Upper body of a sealed, gel-filled cold block for 96 PCR tubes. Heights are from its lower edge.

- Tubes: 12 × 8 at 9.00 mm; 21 mm long, round tip, 17° cone, 4.5 mm across at 6 mm above the tip, at most 6.2 mm above the cone. Caps add 2.5 mm and must stay below 32.6 mm.
- Seat: 128.56 × 86.28 mm, flaring 1° upward. From 9.8 mm up, corner walls stand 132.6 × 90.6 mm apart; leave 5 mm of air.
- Closing panel, PP: rim 125.02 × 82.74 mm, 2 mm high, under a 123.52 × 81.24 mm tongue, 1.2 mm high. The tongue's top ends at 6.42 mm; nothing rises higher.
- Contents: 99 g of water gel, 0.07 bar when frozen.
- 30 N on a cap.
- Users must see it warming before 10 °C.
- −20 to 25 °C, ethanol, bleach; tools without slides; 30,000 a year.

Tubes must touch cold walls, and the gel must stay in. So the wells are closed pockets, moulded in one piece with deck, walls and foot. The material is cold-tough PP with a pigment that changes colour at 7 °C.

Each well's 17° cone starts at 6.3 mm diameter, 2 mm down. The tube's tip stops 14 mm down in a 15 mm well, so the cone bears. With the deck at 23 mm, a capped tube reaches 32.5 mm.

Well walls are 0.8 mm, deck and sides 1.2 mm. Webs 0.9 mm thick and 7.5 mm deep tie the wells together and help carry the 30 N.

The foot, 127.76 × 85.48 mm, has 0.4 mm of play a side; the walls above it leave 6 mm of air.

PP glues badly, so the panel is welded. The foot's bore narrows over a 45° step to 124.32 mm, 0.35 mm a side less than the panel.

The part in build123d (millimetres):

```python
"""Block shell. Deck, walls, flanged foot and 96 closed wells; z = 0 is the foot's lower edge."""

from math import cos, radians, sin, tan
from build123d import *

DRAFT, LEAST_DRAFT = 1, 0.5
LEAN = tan(radians(DRAFT))
ROOT_R = 0.3  # inside corners
FLOOR_Z = 9.7
COLUMNS, ROWS, PITCH = 12, 8, 9
WELL_D, WELL_LIP = 6.4, 0.5
THROAT_D, THROAT_H = 6.3, 2  # the cone starts here: a tube sinks 14, which leaves 2.6 for its cap
WELL_CONE, WELL_DEPTH, WELL_WALL = 17, 15, 0.8
WEB_T, WEB_H = 0.9, 7.5  # from well to well under the deck
BLOCK_L, BLOCK_W, BLOCK_BEVEL, BLOCK_R, BLOCK_WALL = 120.6, 78.6, 6.5, 3.5, 1.2
DECK_Z, DECK_EDGE_R = 32.7, 1.5
FLANGE_L, FLANGE_W, FLANGE_H = 127.76, 85.48, 7.62  # the block's foot, taken as a microplate's (ANSI/SLAS 1 and 3)
STOP_Z = FLANGE_H - BLOCK_WALL  # the flange's underside, over the foot's edge
SHEAR, WELD_TRAVEL, WELD_PLAY = 0.35, 1.2, 0.1
TRAP_H = 1.2
SEAM_Z = STOP_Z - TRAP_H - WELD_TRAVEL  # the top of the step in the foot's bore
BORE = BLOCK_WALL + LEAN * SEAM_Z  # from the foot's outline, at that step


def edges_at(builder, z):
    """The level edges at height z."""
    return builder.edges().filter_by(Plane.XY).filter_by_position(Axis.Z, z - 0.01, z + 0.01)


def block_outline(inset=0):
    """The block from above, where its walls rise from the flange."""
    with BuildSketch() as outline:
        Rectangle(BLOCK_L, BLOCK_W)
        chamfer(outline.vertices(), BLOCK_BEVEL)
        fillet(outline.vertices(), BLOCK_R)
        if inset:
            offset(amount=-inset)
    return outline.sketch


def foot_outline(inset=0):
    """The block's foot from above."""
    with BuildSketch() as outline:
        RectangleRounded(FLANGE_L - 2 * inset, FLANGE_W - 2 * inset, BLOCK_R - inset)
    return outline.sketch


def well(wall=0, lip=0):
    """One well below z = 0, larger by wall: lead-in, throat, the cone that bears the tube, and a ball end clear of its tip."""
    half = radians(WELL_CONE / 2)
    mouth, throat, depth = WELL_D / 2 + wall, THROAT_D / 2 + wall, WELL_DEPTH + wall
    ball = (throat * cos(half) - (depth - THROAT_H) * sin(half)) / (1 - sin(half))
    cone_end = (ball * cos(half), ball * (1 - sin(half)) - depth)
    with BuildPart() as part:
        with BuildSketch(Plane.XZ):
            with BuildLine():
                side = Polyline((0, -depth), (0, 0), (mouth + lip, 0), (mouth, -WELL_LIP), (throat, -THROAT_H), cone_end)
                TangentArc(cone_end, (0, -depth), tangent=side % 1)
            make_face()
        revolve()
    return part.part


height = DECK_Z - FLOOR_Z
ceiling, step = height - BLOCK_WALL, WELD_PLAY + SHEAR
bore = [(0, BLOCK_WALL), (SEAM_Z - step, BORE), (SEAM_Z, BORE + step), (STOP_Z, BORE + step + LEAN * (STOP_Z - SEAM_Z))]
with BuildPart() as room:
    with BuildSketch(Plane.XY.offset(STOP_Z)):
        add(block_outline(BLOCK_WALL))
    extrude(amount=ceiling - STOP_Z, taper=DRAFT)
    fillet(edges_at(room, ceiling), ROOT_R)

    # The foot's bore leads the bottom in; the weld starts on its 45 degree step
    for z, inset in bore:
        with BuildSketch(Plane.XY.offset(z)):
            add(foot_outline(inset))
    loft(ruled=True)

    # Wells and webs. The webs carry the push on a cap, and their cells keep the gel up against the deck
    with Locations((0, 0, height)), GridLocations(PITCH, PITCH, COLUMNS, ROWS):
        add(well(wall=WELL_WALL), mode=Mode.SUBTRACT)
    for columns, rows, size in ((COLUMNS, 1, (WEB_T, PITCH * (ROWS - 1))), (1, ROWS, (PITCH * (COLUMNS - 1), WEB_T))):
        with BuildSketch(Plane.XY.offset(ceiling)):
            with GridLocations(PITCH, PITCH, columns, rows):
                Rectangle(*size)
        extrude(amount=-WEB_H, taper=LEAST_DRAFT, mode=Mode.SUBTRACT)
with BuildPart() as shell:
    extrude(foot_outline(), FLANGE_H, taper=DRAFT)
    with BuildSketch(Plane.XY.offset(STOP_Z)):
        add(block_outline())
    extrude(amount=height - STOP_Z, taper=DRAFT)
    fillet(edges_at(shell, height), DECK_EDGE_R)
    fillet(edges_at(shell, FLANGE_H), ROOT_R)
    add(room.part, mode=Mode.SUBTRACT)
    with Locations((0, 0, height)), GridLocations(PITCH, PITCH, COLUMNS, ROWS):
        add(well(lip=WELL_LIP), mode=Mode.SUBTRACT)

result = shell.part
```
